- Spacing ring beside a worm that turns a gear shaper's cutter. One sits at each end of the worm; together they place it lengthways.
- Each fills a nominal 5 mm between the worm's shoulder, 30 mm in diameter, and the inner ring of a ball bearing, about 33.6 mm across its face.
- The shaft there measures 25.01 mm.
- The worm's thread thickens toward its drive end: moving the worm 1 mm away from the drive takes up 0.016 mm of backlash. The fitter must reach 0.04 mm, and must also set the end play of the bearings.
- Thrust either way: 2.2 kN, an estimate to be tested. The ring turns with the shaft, in oil.
- 80 a year, two to a machine.

Two settings depend on two rings. Their total thickness sets the end play of the bearings, and the difference between them sets where the worm stands, and so its backlash. Each pair is therefore ground to measured sizes, about the nominal 5 mm. A thicker ring at the drive end with an equally thinner one at the far end closes the mesh without changing the end play.

The coarse ratio helps the fitter: an error of 0.1 mm in position changes the backlash by less than 0.002 mm.

The outside is 32 mm. That covers the 30 mm shoulder and stays on the bearing's inner ring, clear of the parts that do not turn with it. The bore is 25.1 mm, which slides over the seat by hand.

The thrust presses on the shoulder's area, 2,200/(π/4 × (30² − 25.1²)) = 10 N/mm², so plain C45 will do without hardening. The rings are turned from bar and ground on both faces.

The part in build123d (millimetres):

```python
"""Cutter worm ring."""

from functools import cache
from build123d import *

ADD = Mode.ADD
FLOAT = 0.1
WORM_RING = 5
TRAIN_D = 25


def outline(corners):
    """A face from corners (u, v) or (u, v, radius)."""
    points = [c[:2] for c in corners]
    if sum(a[0] * b[1] - b[0] * a[1] for a, b in zip(points, points[1:] + points[:1])) < 0:
        points.reverse()
    with BuildSketch() as s:
        Polygon(*points, align=None)
        for u, v, r in (c for c in corners if len(c) > 2):
            fillet(s.vertices().sort_by_distance((u, v, 0))[0], r)
    return s.sketch


def turned(corners, mode=ADD):
    """A body of revolution about z from corners (radius, z)."""
    revolve(Plane.XZ * outline(corners), Axis.Z, mode=mode)


def stepped(start, steps, hole=0, lead=1):
    """A turned piece along z: each step is (diameter, z at its end); both ends have a lead-in."""
    rim, z = [], start
    for d, end in steps:
        rim += [(d / 2, z), (d / 2, end)]
        z = end
    if lead:
        (first, _), (last, _) = rim[0], rim[-1]
        rim = [(first - lead, start), (first, start + lead), *rim[1:-1], (last, z - lead), (last - lead, z)]
    turned([(hole / 2, start), *rim, (hole / 2, z)])


@cache
def make_cutter_worm_ring():
    """Ground to fit in pairs: their sum sets the bearings' end play, their difference the backlash."""
    with BuildPart() as p:
        stepped(0, [(32, WORM_RING)], TRAIN_D + FLOAT, lead=0)
    return p.part


result = make_cutter_worm_ring()
```
